This part joins two neighbouring AA cells in series at one end of a toy's battery bay. Measure from the bay's floor and from the midline between the cells. The cell axes lie 7.3 mm above the floor and 7.9 mm either side of the midline. One cell presents its plus nub, at least 1 mm high. The other presses through a coil spring 4.8 mm across, which is soldered on.

The bay's end wall has a slot 26.1 mm wide and 0.66 mm thick, behind two rails with 23.2 mm between them. The rails' faces stand 1.2 mm in front of the seated part. Below the slot, a slit of 4.2 × 1.1 mm passes through the 1.6 mm floor. A cell put in backward should make no contact. The current peaks at 0.35 A, and the toy gets dropped from 850 mm. Production is 200,000 a year.

At 200,000 a year this is a stamping: DC01 steel, 0.46 mm thick and nickel plated so that it solders and resists corrosion. The coil spring does all the giving, so the plate can be flat and soft and lie against the end wall.

The plate is 25.8 mm wide, which leaves 0.3 mm in the slot, and 13 mm high. Its lower corners are cut by 1 mm as a lead-in. On each cell axis a dimple rises 0.6 mm toward the cell, with a tip 2.2 mm across. That leaves the tip about 0.6 mm behind the rails' faces. A 1 mm plus nub reaches it, while the flat end of a reversed cell stops on a rail.

A lug 3.6 mm wide goes down through the slit and is bent over by 60° behind the floor. It holds the contact with no screw or glue; drops have to prove it.

The model, in CadQuery:

```python
"""Bridge contact."""

import math
import cadquery as cq

CELL_PITCH = 15.8
CELL_Y = 21
BAY_WALL = 1.6
BAY_FLOOR_Y = 13.7
CONTACT_T = 0.46
CONTACT_WIDTH = 10
CONTACT_HEIGHT = 13
CONTACT_CORNER = 0.25
DIMPLE_D, DIMPLE_HEIGHT = 2.2, 0.6  # a plus nub of 1 reaches the dimple between the rails, and a reversed cell's flat end does not
LUG_WIDTH = 3.6
BRIDGE_LUG_LENGTH = 5
LUG_BEND = 60
BRIDGE_DIMPLES = [(s * CELL_PITCH / 2, CELL_Y - BAY_FLOOR_Y) for s in (1, -1)]
LUG_ALLOWANCE = math.radians(LUG_BEND) * 1.5 * CONTACT_T


def contact_outline(width, lug):
    """A battery contact, flat: y rises from the bay's floor, and the lug goes through it."""
    x, u = width / 2, LUG_WIDTH / 2
    edge = [(u - 0.6, -lug), (u, 0.6 - lug), (u, 0), (x - 1, 0), (x, 1), (x, CONTACT_HEIGHT - 1), (x - 1, CONTACT_HEIGHT)]
    return [*edge, *((-u, v) for u, v in edge[::-1])]


def flat_contact(width, lug, dimples):
    """A contact as it is stamped. Its dimples face the cells and its back lies on the bay's end wall: only the coil springs give."""
    blank = (
        cq.Workplane("XY")
        .polyline(contact_outline(width, lug))
        .close()
        .extrude(CONTACT_T)
        .edges("|Z")
        .fillet(CONTACT_CORNER)
    )
    cone = cq.Solid.makeCone(DIMPLE_D / 2, DIMPLE_D / 2 + DIMPLE_HEIGHT, DIMPLE_HEIGHT, cq.Vector(0, 0, -DIMPLE_HEIGHT))
    cones = cq.Workplane("XY").pushPoints(dimples).eachpoint(lambda loc: cone.moved(loc))
    return blank.union(cones).cut(cones.translate((0, 0, CONTACT_T)))


def bent_lug(shape):
    """Where the end of a flat lug comes to lie when it is bent over behind the bay's floor."""
    return shape.translate((0, LUG_ALLOWANCE, 0)).rotate(
        (0, -BAY_WALL, 2 * CONTACT_T), (1, -BAY_WALL, 2 * CONTACT_T), -LUG_BEND
    )


def below(y):
    """The space on the lug's side of y."""
    return cq.Workplane("XZ", origin=(0, y, 0)).rect(100, 100).extrude(50)


def set_contact(flat):
    bend = (
        cq.Workplane("XZ", origin=(0, -BAY_WALL, 0))
        .center(0, CONTACT_T / 2)
        .rect(LUG_WIDTH, CONTACT_T)
        .revolve(LUG_BEND, (0, 1.5 * CONTACT_T, 0), (-1, 1.5 * CONTACT_T, 0))
    )
    lug = bent_lug(flat.intersect(below(-BAY_WALL - LUG_ALLOWANCE)))
    return flat.cut(below(-BAY_WALL)).union(bend).union(lug)


result = set_contact(flat_contact(CONTACT_WIDTH + CELL_PITCH, BRIDGE_LUG_LENGTH, BRIDGE_DIMPLES))
```
